- Lowest strip of skin on a delivery robot's right side. It takes the knocks from luggage and door frames, so a technician must be able to change it from outside.
- Datum: floor midway between the drive wheels; x right, y forward, z up.
- Chassis: steel tabs with their outer faces at x 196 and M4 threads at (y 150, z 44) and (y −140, z 44). The tabs reach from y 102 to 162 and from y −152 to −102, and down to z 36.
- Drive wheel behind the strip: 165 mm across, centred at y 0, the tyre's outer face at x 197.5.
- Side shell above: its lower edge is at z 55.4 from y −134 to 136. It rises to about z 68 at y −150 and z 76 at y 164.
- Front rim begins at y 165, rear rim ends at y −150.
- Outer face flush with these: x 221 at y 20, 209 at y 164, 212 at y −150.
- Floor sills are 12 mm high and must pass under with room to spare.
- Indoors, wet mopping nearby; 3,000 a year.

A strip that gets knocked should be cheap and quick to change. I mould it in black ABS, coloured through so that scratches show less, and hold it with two M4 screws from outside.

The tabs lie about 15 to 20 mm behind the outer face. At each screw a tapered well reaches in to the tab, with a 3 mm floor for the head. The screw then clamps plastic against steel and doesn't pull the thin skin inward. The wells taper along x, the way the tool opens, so no slide is needed.

The wall is 3 mm. The lower edge is at z 33, 21 mm over a 12 mm sill, and the top edge follows the shell with a small gap. A bevel 4 mm wide and 1.4 deep along the top makes a clean shadow line. The gate is on the lower edge, out of sight.

A plain strip is too limp for its knocks. Between the screws, 290 mm apart, it is 3 mm thick and 21.6 high, with nothing to back it. As a flat bar held at both ends, at 2,300 MPa, it bends in 20 mm under 18 N; its slight bow adds to that, but less than 100 N at the middle still presses it onto the turning tyre. So two ribs run along the inside, at z 38 and z 50, 1.8 mm thick at the root and 12 deep. Toward the tabs they slope in to x 196 and rest on them, and like the wells they taper along x. That leaves a free span of about 210 mm. Held at both ends, the ribbed strip bends about 2.3 mm under 200 N, at 31 MPa, where ABS yields at about 40. The ribs start 8 mm clear of the tyre.

The model, in CadQuery:

```python
"""Right rim."""

import math
import cadquery as cq

X = cq.Vector(1, 0, 0)
HANDS = (1, -1)  # right, left
WALL = 3  # outer shells
GAP = 0.4  # what each shell stands back from a seam
EDGE_DRAFT = 0.0105  # slope of the long edges that lie along a mould's draw
RIB_T, RIB_DEPTH = 1.8, 12  # at the root, and behind the wall
RIB_Y, RIB_Z, RIB_REST = (-148, 160), (38, 50), 105  # the ribs' ends and heights, and how far from y 0 they begin to rest on the tabs
BEVEL_W = 4
BEVEL_DEPTH = 1.4
RIM_ROWS = [(280, 25, -264.5, 25, 223.5, 3.1, 3.8, 20), (279, 58, -262, 58, 220.5, 3.1, 3.8, 20), (278.5, 95, -260, 95, 221, 3.1, 3.8, 20)]
SKIRT_Z = 33
DIP_Z = 55
RIM_Z = 88.5
FRONT_RIM_Y = 164
REAR_RIM_Y = -150
RIM_ZONE = [(-176, RIM_Z), (-134, DIP_Z, 30), (136, DIP_Z, 25), (FRONT_RIM_Y, 76)]
TAB_SIDE = 196
SIDE_RIM_SCREWS = [(150, 44), (-140, 44)]
SCREW_HEAD = 8.6
CLEAR = 4.5


def cones(x, d, length=60, draft=1):
    """Cones at the side screws, drawn out from x, that widen by their draft."""
    cone = cq.Solid.makeCone(d / 2, d / 2 + length * math.tan(math.radians(draft)), length)
    return cq.Workplane("YZ", origin=(x, 0, 0)).pushPoints(SIDE_RIM_SCREWS).eachpoint(lambda loc: cone.moved(loc), True)


def between(rows, v):
    """The row at v, on a smooth curve through all rows."""
    k = min(max(int(v), 0), len(rows) - 2)
    t, b, c = v - k, rows[k], rows[k + 1]
    a = rows[k - 1] if k else [2 * p - q for p, q in zip(b, c)]
    d = rows[k + 2] if k + 2 < len(rows) else [2 * q - p for p, q in zip(b, c)]
    return [q + t / 2 * (r - p + t * (2 * p - 5 * q + 4 * r - s + t * (3 * (q - r) + s - p))) for p, q, r, s in zip(a, b, c, d)]


def oval(row, angle):
    """A point of a section's right half, at an angle from straight ahead."""
    front, front_z, rear, rear_z, half, full_front, full_rear, widest = row
    s, c = math.sin(angle), math.cos(angle)
    n, length = (full_front, front - widest) if c > 0 else (full_rear, widest - rear)
    r = (abs(s) ** n + abs(c) ** n) ** (-1 / n)
    y = widest + length * r * c
    return cq.Vector(half * r * s, y, rear_z + (front_z - rear_z) * (y - rear) / (front - rear))


def rim_body(inset, count=16):
    """The solid through the rows, its surface moved in by inset."""
    sections = []
    for v in range(len(RIM_ROWS)):
        def at(angle, dv=0.0):
            return oval(between(RIM_ROWS, v + dv), angle)

        points = []
        for k in range(count + 1):
            a = math.pi * k / count
            normal = (at(a + 0.01) - at(a - 0.01)).cross(at(a, 0.05) - at(a, -0.05)).normalized()
            points.append(at(a) + normal * inset)
        if v in (0, len(RIM_ROWS) - 1):
            up = X.cross(points[0] - points[-1]).normalized()
            points = [p - up * (p - points[0]).dot(up) for p in points]
        ways = [X * (points[1] - points[0]).Length, X * -(points[-1] - points[-2]).Length]
        edges = [
            cq.Edge.makeSpline(
                [cq.Vector(hand * p.x, p.y, p.z) for p in points],
                tangents=[way * hand for way in ways],
                parameters=list(range(count + 1)),
                scale=False,
            )
            for hand in HANDS
        ]
        sections.append(cq.Wire.assembleEdges(edges))
    return cq.Workplane(obj=cq.Solid.makeLoft(sections))


def rim_line(y0, y1):
    """The top edge of the rim from y0 to y1, seen from the side."""
    (ya, za), (yb, zb, rb), (yc, zc, rc), (yd, zd) = RIM_ZONE
    rear, front = math.atan2(zb - za, yb - ya), math.atan2(zd - zc, yd - yc)

    def bend(y, radius, slope, part):
        r, t = radius + GAP, slope * part
        return (y - radius * math.tan(slope / 2) + r * math.sin(t), DIP_Z + radius - r * math.cos(t))

    a, b = bend(yb, rb, rear, 1), bend(yc, rc, front, 1)
    return (
        cq.Workplane("YZ", origin=(100, 0, 0))
        .moveTo(y0, a[1] + (y0 - a[0]) * math.tan(rear))
        .lineTo(*a)
        .threePointArc(bend(yb, rb, rear, 0.5), bend(yb, rb, rear, 0))
        .lineTo(*bend(yc, rc, front, 0))
        .threePointArc(bend(yc, rc, front, 0.5), b)
        .lineTo(y1, b[1] + (y1 - b[0]) * math.tan(front))
    )


def rim_bevel(skin):
    """The wedges that bevel the skin along the top of the rim."""
    solid, side = skin.val(), skin.faces(">X").val()

    def section(edge, at):
        here, across = edge.positionAt(at), edge.tangentAt(at).cross(X)
        inside = cq.Edge.makeLine(here, here + X * 200).intersect(solid)
        p = max((v.Center() for v in inside.Vertices()), key=lambda c: c.x)
        out = side.normalAt(p)
        along = (across - out * across.dot(out)).normalized()
        corners = [p + along * (BEVEL_W * u) + out * (BEVEL_DEPTH * v) for u, v in ((1.4, 0.4), (-0.15, -1.15), (-0.5, 0.4))]
        return cq.Wire.makePolygon(corners, close=True)

    edges = rim_line(REAR_RIM_Y - 4, FRONT_RIM_Y + 4).wire().edges().vals()
    first, *others = [cq.Solid.makeLoft([section(edge, k / 6) for k in range(7)]) for edge in edges]
    return cq.Workplane(obj=first.fuse(*others, tol=0.001))


def rim_ribs():
    """Two ribs along the inside of the right rim. They rest on the tabs, and slope back between them to clear the tyre."""
    plan = [(TAB_SIDE - 5, -RIB_REST - 5), (TAB_SIDE + 25, 25 - RIB_REST), (TAB_SIDE + 25, RIB_REST - 25), (TAB_SIDE - 5, RIB_REST + 5)]
    room = rim_body(WALL + RIB_DEPTH).intersect(
        cq.Workplane("XY", origin=(0, 0, SKIRT_Z)).polyline(plan).close().extrude(DIP_Z - SKIRT_Z)
    )
    length, middle = RIB_Y[1] - RIB_Y[0], sum(RIB_Y) / 2
    draft = 2 * 24 * EDGE_DRAFT
    return [
        cq.Workplane("YZ", origin=(TAB_SIDE, middle, z))
        .rect(length - draft, RIB_T - draft)
        .workplane(offset=24)
        .rect(length, RIB_T)
        .loft(ruled=True)
        .cut(room)
        for z in RIB_Z
    ]


# the skin, bevelled on top, with sunk seats for the screw heads
skin = rim_body(0)
outside = skin.cut(rim_bevel(skin)).cut(cones(TAB_SIDE + WALL, SCREW_HEAD))

# the room inside, less the walls of the seats and the ribs
inside = rim_body(WALL).cut(cones(TAB_SIDE, SCREW_HEAD + 4))
for rib in rim_ribs():
    inside = inside.cut(rib)

bores = (
    cq.Workplane("YZ", origin=(TAB_SIDE - 1, 0, 0))
    .pushPoints(SIDE_RIM_SCREWS)
    .circle(CLEAR / 2)
    .extrude(WALL + 2)
)

result = (
    rim_line(REAR_RIM_Y + GAP, FRONT_RIM_Y)
    .lineTo(FRONT_RIM_Y, SKIRT_Z)
    .lineTo(REAR_RIM_Y + GAP, SKIRT_Z)
    .close()
    .extrude(150)
    .intersect(outside)
    .cut(inside)
    .cut(bores)
)
```
